A robot's wrist housing ends in a plain bored neck. This part gives it the toothed rim by which it is clamped to the joint before it. Heights count from the teeth's pitch plane into the neck, angles about that axis.

- Neck: end face at 6 mm, bore Ø71 × 20.5 deep, with a slot at 90°, 3.02 wide, 1 deep and 7 long.
- Face teeth: 32 divisions between Ø50 and Ø58.2, flanks 30° to the seam, tips 0.45 mm past the pitch plane. One wide tooth at 92.8°, one 6 mm hollow at 267.2°.
- Clamp: grips a 30° flank behind the rim, from 1.5 mm at Ø58.2 to Ø54.8. Clamp and sealing band need the room up to 3.75 mm.
- The band lies on the clamp's Ø74 and needs a side shoulder.
- A 3 mm wire bundle passes through.
- Torque: 28 N m.
- 4,000 a year.

The part joins a glued bore to a toothed seam, so it is round apart from its teeth and one hole. I turn it from thick 6061-T6 tube, mill the teeth and powder coat only the collar's rim. All else is masked: the coat is 0.06 to 0.1 mm thick, so it would fill the spigot's 0.05 mm glue gap and keep the teeth from seating.

A Ø70.9 spigot, 20 mm long, leaves 0.05 mm all round for glue. At 28 N m the glue carries 28,000 / (2π × 35.5² × 19) = 0.19 MPa, so the length is ample. A radial Ø3 hole, 4 mm into the spigot, takes a pin that stands in the neck's slot and sets the angle while the glue cures.

The Ø75 collar between 3.75 and 6 mm closes the neck's end. It stands 0.5 mm above the clamp, which keeps the band from creeping sideways.

Inside, the Ø50 bore opens along a 45° cone to Ø65. That leaves the spigot a wall of just under 3 mm and gives the wires no step to catch on.

The model, in CadQuery:

```python
"""Neck flange."""

from math import radians, sin, tan
import cadquery as cq

LEAD_IN = 0.5
FLANK = 30  # of the face teeth and the clamp's vee

# The seam: two toothed rims under a vee clamp and a rubber band. Radii; heights count from the teeth's pitch plane.
gap = 7.5  # width of the band
bore = 25
neck = 27.4
rim = 29.1
land = 1.5  # thickness of the rim at its edge
teeth = 32
tip = 0.45  # height of the teeth
hollow = 6  # width of the one wide hollow that clocks the seam

half = gap / 2
root = land + (rim - neck) * tan(radians(FLANK))
quarter = 90 / teeth
slope = tan(radians(FLANK)) * sin(radians(quarter))
grooves = [90 + quarter + 360 / teeth * k for k in range(1, teeth)]
hollow_at = -90 - quarter
hollow_floor = tip + 0.15

SEAT_STOCK = 0.5  # bored out of the neck's wall for the glue seat
KEY_D = 3
KEY_LENGTH = 6
KEY_AT = 4
KEY_PROUD = 0.9

# The flange that joins the housing's neck to its seam. Heights count from the seam.
tube_r = 37.5
wall = 2.5
length = 6
spigot = 20

seat = tube_r - wall + SEAT_STOCK
spigot_r = seat - 0.05
tube_bore = tube_r - wall - 2.5
end = length + spigot

flange = (
    cq.Workplane("XZ")
    .polyline([
        # From the seam to the spigot's end.
        (bore, -tip),
        (bore, half + 2),
        (tube_bore, half + 2 + abs(tube_bore - bore)),
        (tube_bore, end),
        # From the spigot's end to the shoulder at the seam.
        (spigot_r - LEAD_IN, end),
        (spigot_r, end - 1),
        (spigot_r, length),
        (tube_r, length),
        (tube_r, half),
        # The outside of the rim, from the shoulder behind its neck to the tips of its teeth.
        (neck, half),
        (neck, root),
        (rim, land),
        (rim, -tip),
    ])
    .close()
    .revolve(360, (0, 0, 0), (0, 1, 0))
)

# The vee grooves and the wide hollow of a rim. Every flank runs through the centre, so each rim fits its like.
depth = tip + 0.1


def groove_section(r):
    side = tan(radians(quarter)) * (r + depth / slope)
    return [(0, slope * r), (side, -depth), (-side, -depth)]


r_in, r_out = bore - 0.5, rim + 0.5
groove = (
    cq.Workplane("YZ", origin=(r_in, 0, 0))
    .polyline(groove_section(r_in)).close()
    .workplane(offset=r_out - r_in)
    .polyline(groove_section(r_out)).close()
    .loft(ruled=True)
)
for a in grooves:
    flange = flange.cut(groove.rotate((0, 0, 0), (0, 0, 1), a))

wide_hollow = (
    cq.Workplane("XY", origin=(neck, 0, -depth))
    .box(rim - bore + 2, hollow, hollow_floor + depth, centered=(True, True, False))
    .rotate((0, 0, 0), (0, 0, 1), hollow_at)
)
flange = flange.cut(wide_hollow)

# hole for the pin that clocks it in the tube
key = (
    cq.Workplane("XZ", origin=(0, seat + KEY_PROUD, length + KEY_AT))
    .circle(KEY_D / 2)
    .extrude(2 * KEY_LENGTH)
)

result = flange.cut(key)
```
